- Front cover of a small soccer robot's torso. It is knocked in falls, on turf or on a hard floor.
- Datum: the front face of the two cross bars behind it, on the centre line, level with the torso's floor; x to the robot's right, z up, depth measured backward.
- Bars: M3 threads at z = 77, x = ±7.5, and at z = 5, x = ±39.5 and ±57.
- It covers the torso from z = 0 to its roof at z = 85.
- The arms swing beyond x = ±89.
- A 12 W computer behind it, up to z = 31, needs air. The tray above the computer, from z = 40 to 43, begins 0.5 mm behind the bars' front face.
- Status lamps at about z = 62 must be seen from the front.
- On the right, network and USB plugs go in from the side with the cover on. Their axis is 24 mm deep, they reach up to z = 29, and they need 12 mm round the axis.
- One cover a robot, six a year.

A thin cover that takes knocks should dent, not crack. 5052-H32 sheet, 1.5 mm thick, does that and bends cleanly at an inside radius of 1.5 mm. One laser blank and two folds make it, without tooling.

The panel is 176 mm wide, 1 mm short of the arms on each side, and 85 mm high. Flanges 19.5 mm deep stiffen its free edges outside the torso. The right one is cut back to 12.5 mm over the lowest 33 mm. It then ends 13 mm in front of the plugs' axis.

There are eight slots of 54 x 3 mm. The lower six let the computer breathe; the top two, from z = 41 to 44, are mostly blocked by the tray's edge. All eight should move down 4 mm, to VENT_Z = 456: they then lie from z = 10 to 40, between the lower bar's top and the tray. Five 12 mm holes at z = 62 show the lamps. Six M3 screws go straight into the bars, so a blow passes to the frame. Each flange also has five small holes.

The model, in CadQuery:

```python
"""Chest panel. Its front is z = 0, and the flanges rise from it; +x is the robot's right.
The bars' front face is at z = 1.5. y is the height above the ground the robot stands on: the torso's floor is at y = 431.
The robot's own y, in the flanges' sizes, runs backward from -54 at the bars' front face, and its z is the height above the ground."""

import cadquery as cq

BOTH = (1, -1)
CLEAR = {2: 2.2, 2.5: 2.7, 3: 3.2, 4: 4.3}  # clearance hole by thread
DECK_T = 3
COVER_T = 1.5

MEDIUM_SPAN = 34  # medium servo, over the two flanges, along the axis
SHOULDER_Z = 541
PELVIS_TOP = 383
RAIL_H = 4.5
SHIM_T = 0.5
YAW_SPACER_L = 6
POST_L = RAIL_H + SHIM_T + MEDIUM_SPAN + YAW_SPACER_L
TORSO_Y = (-54, 56)
BAR = 10
LOWER_DECK_Z = PELVIS_TOP + POST_L
FLOOR_Z = LOWER_DECK_Z + DECK_T
SADDLE_REACH = 25  # from a medium servo's middle to the back of its saddle
DECK_TOP = SHOULDER_Z - SADDLE_REACH
CEILING_Z = DECK_TOP - DECK_T
BAR_Z = (FLOOR_Z + BAR / 2, CEILING_Z - BAR / 2)
BAR_FACE_X = (7.5, 39.5, 57)
CHEST_W, CHEST_FLANGE, BEND_R = 176, 19.5, 1.5
CHEST_PORT_D, CHEST_PORT_PITCH, CHEST_PORT_Z = 12, 24.5, 493
VENT_X, VENT_L, VENT_H, VENT_PITCH, VENT_Z = 34.5, 54, 3, 9, 460
CHEST_SCREWS = [(s * BAR_FACE_X[0], BAR_Z[1]) for s in BOTH] + [(s * x, BAR_Z[0]) for s in BOTH for x in BAR_FACE_X[1:]]
CHEST_FLANGE_HOLES = [(-41, 474, CLEAR[3]), *[(-46.5, z, CLEAR[2.5]) for z in (436, 454.5, 489.5, 508)]]  # y, z and diameter
CHEST_NOTCH = (-43, 464)  # up to this height the right flange ends at this y, clear of plugs in the computer's service sockets


def chest_openings():
    """Ports, vents and screw holes; y is the height above the ground."""
    ports = (
        cq.Workplane("XY", origin=(0, CHEST_PORT_Z, 0))
        .rarray(CHEST_PORT_PITCH, 1, 5, 1)
        .circle(CHEST_PORT_D / 2)
        .extrude(COVER_T)
    )
    vents = (
        cq.Workplane("XY", origin=(0, VENT_Z, 0))
        .rarray(2 * VENT_X, VENT_PITCH, 2, 4)
        .rect(VENT_L, VENT_H)
        .extrude(COVER_T)
    )
    screws = cq.Workplane("XY").pushPoints(CHEST_SCREWS).circle(CLEAR[3] / 2).extrude(COVER_T)
    return ports, vents, screws


def flange_height(y):
    """How far behind the chest panel's front the robot's y lies."""
    return y - TORSO_Y[0] + COVER_T


half = CHEST_W / 2
height = DECK_TOP - FLOOR_Z
inside = (
    cq.Workplane("XY", origin=(0, FLOOR_Z, COVER_T))
    .box(CHEST_W - 2 * COVER_T, height, CHEST_FLANGE - COVER_T, centered=(True, False, False))
    .edges("|Y and <Z")
    .fillet(BEND_R)
)
panel = (
    cq.Workplane("XY", origin=(0, FLOOR_Z, 0))
    .box(CHEST_W, height, CHEST_FLANGE, centered=(True, False, False))
    .edges("|Y and <Z")
    .fillet(BEND_R + COVER_T)
    .cut(inside)
)
for opening in chest_openings():
    panel = panel.cut(opening)
for y, z, d in CHEST_FLANGE_HOLES:
    panel = panel.cut(cq.Workplane("YZ").center(z, flange_height(y)).circle(d / 2).extrude(CHEST_W, both=True))
notch = (
    cq.Workplane("XY", origin=(half - COVER_T, FLOOR_Z, flange_height(CHEST_NOTCH[0])))
    .box(COVER_T, CHEST_NOTCH[1] - FLOOR_Z, CHEST_FLANGE, centered=False)
)

result = panel.cut(notch)
```
